- Connects a dispenser's PTFE valve block to its removable outlet arm. With the arm on, acid flows out; with it off, a push on the piston must not squirt.
- Distances run outward from the floor of the block's side port.
- Port: M12 x 1 from 2 mm to the mouth at 11 mm; flat floor, 11 mm across, with a 3 mm passage.
- Arm: a 9 mm socket from 19 to 28 mm. In its centre a slotted nose, 3.8 mm across, reaches back to 23.5 mm.
- Inside: a 6 mm sapphire ball, and behind it a pressed-in retainer, 7.6 mm across, from 0.3 to 17.5 mm.
- A return nipple sits 11 mm below the axis. Its 9.5 mm collar ends at 12.5 mm, and this part must keep it from pulling out.
- The housing leaves a 16 mm hole.
- 2 bar, 15 to 40 °C; no rubber or steel. 3,000 a year.

The arm itself can work the safety valve: its nose holds the ball 1.8 mm off a cone, and once the arm is gone the flow carries the ball shut. There is no spring, so a very slow push may weep; that needs testing.

The ball's chamber is 6.5 mm wide. Only 5 mm² is left round the ball, so the flow drags it along. A 90° cone then narrows to a 4 mm outlet, which also admits the nose.

The spigot seals in the arm by two lands, 9.1 mm across, with a relief between them to ease pushing on. Its thinnest wall, over the chamber, is 1.2 mm: 0.2 x 3.25 / 1.2 = 0.5 MPa at 2 bar.

The 15 mm flange overlaps the nipple's collar by 1.25 mm and stands 0.5 mm in front of it. The 10 mm hexagon is wider than the spigot, so a deep socket passes over.

It is turned from PCTFE rod, which suits the acids and holds a thread.

The part in build123d (millimetres):

```python
"""Discharge valve."""

from build123d import *

TIGHT = 0.1
VALVE_THREAD = (12, 1)
PASSAGE_D = 4
LAND_W = 1.5
LEAD_IN = 0.4
CHAMBER_D = 7.5
CONE_D = 5.4
PILOT_D = 10.5
PILOT_L = 2.5
VALVE_THREAD_TO, HEAD_FROM, HEX_FROM, HEAD_TO, HEAD_D, HEAD_AF = 10.5, 13, 14.5, 18.5, 15, 10
DISCHARGE_L, DISCHARGE_CHAMBER, SAFETY_CHAMBER_D, RETAINER_TO, SPIGOT_D = 28, 24, 6.5, 17.5, 9
CUT = Mode.SUBTRACT


def turned(profile, mode=Mode.ADD, plane=Plane.XZ, arc=360):
    """Revolves (r, z) points about the plane's upright; (r, z, R) rounds a corner, (r, z, rm, zm) ends an arc."""
    with BuildSketch(plane) as section:
        with BuildLine():
            for a, b in zip(profile, [*profile[1:], profile[0]]):
                ThreePointArc(a[:2], b[2:], b[:2]) if len(b) == 4 else Line(a[:2], b[:2])
        make_face()
        for r, z, radius in (p for p in profile if len(p) == 3):
            fillet(section.vertices().sort_by_distance((r, z))[0], radius)
    return revolve(section.sketch, Axis(plane.origin, plane.y_dir), arc, mode=mode)


def valve_body(nose):
    """Threaded shank, flange and hexagon for a 10 mm deep socket, followed by the profile of nose and bore."""
    r, pilot, head = VALVE_THREAD[0] / 2, PILOT_D / 2, HEAD_D / 2
    with BuildPart() as piece:
        turned([(CHAMBER_D / 2, 0), (pilot, 0), (pilot, PILOT_L), (r, PILOT_L + r - pilot), (r, VALVE_THREAD_TO), (pilot, VALVE_THREAD_TO),
                (pilot, HEAD_FROM), (head, HEAD_FROM), (head, HEAD_TO), *nose])
        with BuildSketch(Plane.XY.offset(HEX_FROM)):
            Circle(HEAD_D)
            RegularPolygon(HEAD_AF / 2, 6, major_radius=False, mode=CUT)
        extrude(amount=HEAD_TO - HEX_FROM, mode=CUT)
    return piece.part


def push_fit(size, end):
    """The end of a spigot: a relief, a narrow sealing land and a lead-in."""
    r = (size + TIGHT) / 2
    return [(r - 0.12, end - LAND_W - 1.5), (r, end - LAND_W - 1), (r, end - 1), (r - LEAD_IN, end)]


def spigot():
    """A second land seals at the mouth of the socket."""
    r, land = (SPIGOT_D + TIGHT) / 2, HEAD_TO + 1 + LAND_W
    return [(r, HEAD_TO), (r, land), (r - 0.12, land + 0.5), *push_fit(SPIGOT_D, DISCHARGE_L)]


bore, chamber, apex = PASSAGE_D / 2, SAFETY_CHAMBER_D / 2, DISCHARGE_CHAMBER + CONE_D / 2

result = valve_body([*spigot(), (bore, DISCHARGE_L), (bore, apex - bore), (chamber, apex - chamber), (chamber, RETAINER_TO), (CHAMBER_D / 2, RETAINER_TO)])
```
